- The live end of an air plasma torch: the arc starts at its tip.
- Datum: the underside of the brass ring that holds it, tapped M5 through its 8 mm thickness.
- Above the ring, a terminal with an M5 thread 10 mm deep screws onto the same stem and locks it.
- The tip must lie 22 mm below the datum, on the axis. An earthed edge 13 mm in diameter lies 8 mm further down, and the arc should strike there over 10 mm.
- A ceramic tube of 16 mm bore surrounds it. Air comes down through holes whose inner edges are at least 4.85 mm from the axis, and must pass freely.
- Up to 1 kW of arc. The tip erodes, so it is replaced with hand tools.
- 60 a year for new machines, spares besides.

Copper takes heat away from the tip and up into the ring, and it turns from 10 mm bar. The pin is 4 mm thick and tapers over its last 3 mm to a 1 mm end. That small end fixes where the arc starts: 8 mm above the earthed edge and 6 mm inside it, so 10 mm away.

An 8 mm collar, 6 mm long, seats against the ring and sets the tip's depth. Its radius of 4 mm stays inside the air holes' 4.85 mm, so the stream passes down outside it. Two flats 7 mm across take a small spanner.

The M5 stem is 16 mm long: 8 mm in the ring and 8 mm in the terminal, short of that thread's end, so the terminal tightens on the ring and not on the stem. A relief 3.8 mm in diameter under the thread lets the collar seat flat. The stem is turned first; then the collar is gripped and the pin turned.

CAD program (build123d, mm):

```python
"""Electrode. The arc strikes over 10 mm from its tip to the casing; the swirling air draws it down to the nozzle."""

from build123d import *

ELECTRODE_D, ELECTRODE_L, ELECTRODE_HEAD, ELECTRODE_STEM = 4, 22, (8, 6), (5, 16)
FLATS = {"Nozzle": (17, 64, 76), "Arc casing": (17, 20, 32), "Torch barrel": (30, 20, 36), "Torch cap": (30, 22, 34), "Electrode": (7, -8, 1)}
FLAT_RUN_OUT = 4
ELECTRODE_RELIEF = (3.8, 1.5)
PITCH = {3: 0.5, 4: 0.7, 5: 0.8, 6: 1, 8: 1.25, 12: 1.75}
BOTH = (-1, 1)
CUT = Mode.SUBTRACT


def pair(apart, y=0, z=0):
    return [(s * apart / 2, y, z) for s in BOTH]


def turned(profile):
    """Revolves (diameter, z) corners about z."""
    with BuildSketch(Plane.XZ) as section:
        Polygon(*[(d / 2, z) for d, z in profile], align=None)
    revolve(section.sketch, Axis.Z)


def spigot(z, size, relief_d, relief_w):
    """A male thread above a shoulder at z, with its relief and its chamfer."""
    d, pitch, length = size
    return [(relief_d, z), (relief_d, z + relief_w), (d, z + relief_w), (d, z + length - pitch), (d - 2 * pitch, z + length)]


def spanner_flats(piece):
    across, start, end = FLATS[piece]
    with BuildSketch(Plane.XZ) as cuts:
        with Locations(*pair(across + 2 * FLAT_RUN_OUT, (start + end) / 2)):
            SlotCenterToCenter(end - start, 2 * FLAT_RUN_OUT, rotation=90)
    extrude(cuts.sketch, across, both=True, mode=CUT)


(head_d, head_l), (stem_d, stem_l) = ELECTRODE_HEAD, ELECTRODE_STEM
with BuildPart() as electrode:
    turned([(0, -ELECTRODE_L), (1, -ELECTRODE_L), (ELECTRODE_D, 3 - ELECTRODE_L), (ELECTRODE_D, -head_l - 2), (head_d, -head_l), (head_d, 0),
            *spigot(0, (stem_d, PITCH[stem_d], stem_l), *ELECTRODE_RELIEF), (0, stem_l)])
    spanner_flats("Electrode")

result = electrode.part
```
